- Job: turns two lifting screws together from one hand crank.
- Three bevel gearboxes take it in sleeves with 6 mm hexagon bores, each 40 mm long. Their centres lie on one line at x = −93, 30 and 93 mm.
- Steel flanges close the line at both ends, their inner faces at x = ±115.8. They go on after the shaft is in.
- The shaft must drive every sleeve over its full length, wherever it drifts.
- In normal use it carries under 1 N m. If a screw jams, someone may force the 40 mm crank with 150 N, which is 6 N m.
- Dry rooms, seldom turned, no upkeep. 120 a year.

The sleeves fix a 6 mm hexagon, so length and steel are left to choose. I saw it from drawn hexagon bar; nothing needs machining.

A jam decides the steel. A 6 mm hexagon has a torsion modulus of about 0.188 × 6³ = 41 mm³, so 6 N m gives 148 MPa in shear. Drawn mild steel of this size yields at about 355 / √3 = 205, so it would hold, but only by 1.4 times: at about 210 N on the crank it would stay twisted. Tempered 42CrMo4 has ample margin for a harder pull, so I take that.

The length is 229 mm. Centred, each end stops 1.3 mm short of its flange and 1.5 mm past the outer sleeve. Pushed fully to one side, it still fills the far sleeve with 0.2 mm over. The flanges therefore hold it in, and it needs no grooves, clips or grub screws. Zinc plating keeps rust off.

The part in CadQuery (millimetres):

```python
"""Link shaft."""

import math
import cadquery as cq

COLUMN_X = 92.5
UPPER = 45
LINK_AF = 6

LINK_SHAFT_HALF = COLUMN_X + UPPER / 2 - 0.5

result = (
    cq.Workplane("YZ")
    .polygon(6, 2 * LINK_AF / math.sqrt(3))
    .extrude(LINK_SHAFT_HALF, both=True)
)
```
